Please design the piece that closes the tail of a small indoor helium blimp.

Datum: the hull's axis, at the plane of its open tail. The opening is 112 mm across. The hull's skin meets it at 51° to the axis and curves forward from there with a 1,000 mm radius. That skin is polyurethane film outside, on polyester scrim. Four lapped seams run into the opening, each with a 0.25 mm step on the outside.

Your piece also holds the inflation valve, 20 mm above the axis: neck 16 mm, with a 30 mm flange inside. A load patch 50 mm across surrounds the neck outside, with a 16 mm wide tab that leaves the surface 31 mm below the valve's centre and takes the pull of a hanging cord. Flange and patch both need a flat seat.

Gas pressure is 300 Pa, in a heated hall. It must be gas-tight, and every gram counts. We need 5 a year.

A gas-tight joint to the hull is easiest in the hull's own skin, so the cap is the same film-on-scrim fabric, 0.25 mm thick, warmed and stretched over a dish. One simple form is enough for five a year.

The rim follows the hull's curve and laps the skin by 21 mm, which makes the cap about 145 mm across. Where it crosses a seam, the melted film has to fill the step, or gas leaks out there. The gas pushes on the opening with 300 Pa × 0.0099 m² = 3 N, or some 8 N per metre of weld. A 20 N tug on the cord adds 57 N per metre on average. A sound weld in this fabric bears many times the sum, so the lap is there for tightness more than strength.

Behind the opening the slope runs on for 3 mm and ends in a flat face about 105 mm across. The load patch reaches 45 mm above the axis and the face nearly 53 mm, so patch and flange both lie flat. The valve's hole is 16.3 mm, 0.3 mm over the neck.

The part in build123d (millimetres):

```python
"""Tail cap. A dish of the skin; the valve is welded in from inside.

x runs forward along the hull's axis and z up; the plane of the open tail lies at x = -1485."""

from functools import cache
from math import cos, radians, sin, tan
from build123d import *

HULL_R, CROWN_X = 591, 65  # widest section
FORE_ARCS = [(1800, 12), (950, 50)]  # radius and last lean; a sphere closes the nose
AFT_ARCS = [(2900, -24), (1000, -51)]
FILM = 0.25
TAIL_CAP_LEAN = -49.8
TAIL_STEP = 3
VALVE_Z = 20
VALVE_NECK = 16
GLUE_PLAY = 0.3


@cache
def hull_arcs():
    """Centre, radius, first and last lean of each arc of the profile, from tail to nose."""
    arcs = []
    for run in (AFT_ARCS, FORE_ARCS + [(None, 90)]):
        x, r, lean = CROWN_X, HULL_R, 0
        for radius, end in run:
            radius = radius or r / cos(radians(lean))
            centre = (x - radius * sin(radians(lean)), r - radius * cos(radians(lean)))
            arcs.append((centre, radius, min(lean, end), max(lean, end)))
            x, r, lean = centre[0] + radius * sin(radians(end)), centre[1] + radius * cos(radians(end)), end
    return sorted(arcs, key=lambda arc: arc[2])


def profile(lean, lift=0):
    """Station and radius of the point that lies lift above the skin."""
    (x, r), radius, *_ = next(arc for arc in hull_arcs() if lean <= arc[3])
    return x + (radius + lift) * sin(radians(lean)), r + (radius + lift) * cos(radians(lean))


TAIL_LEAN = AFT_ARCS[-1][1]
TAIL_X = profile(TAIL_LEAN)[0]
TAIL_FACE_X = TAIL_X - TAIL_STEP


def tail_dish(lift, lean):
    """Half the section of the tail's end from that lean on, grown by lift: the hull's last arc runs out into a flat face."""
    x, r = profile(TAIL_LEAN, lift)
    face = TAIL_FACE_X + FILM - lift
    with BuildSketch() as section:
        with BuildLine():
            ThreePointArc((x, r), profile((TAIL_LEAN + lean) / 2, lift), profile(lean, lift))
            Polyline(profile(lean, lift), (profile(lean, lift)[0], 0), (face, 0), (face, r - (x - face) * tan(radians(-TAIL_LEAN))), (x, r))
        make_face()
    return section.sketch


outside, room = tail_dish(FILM, TAIL_CAP_LEAN), tail_dish(0, TAIL_CAP_LEAN + 1)
with BuildPart() as cap:
    revolve(outside, axis=Axis.X)
    revolve(room, axis=Axis.X, mode=Mode.SUBTRACT)
    with Locations(Plane.YZ.offset(TAIL_FACE_X) * Pos(0, VALVE_Z)):
        Cylinder((VALVE_NECK + GLUE_PLAY) / 2, TAIL_STEP, mode=Mode.SUBTRACT)

result = cap.part
```
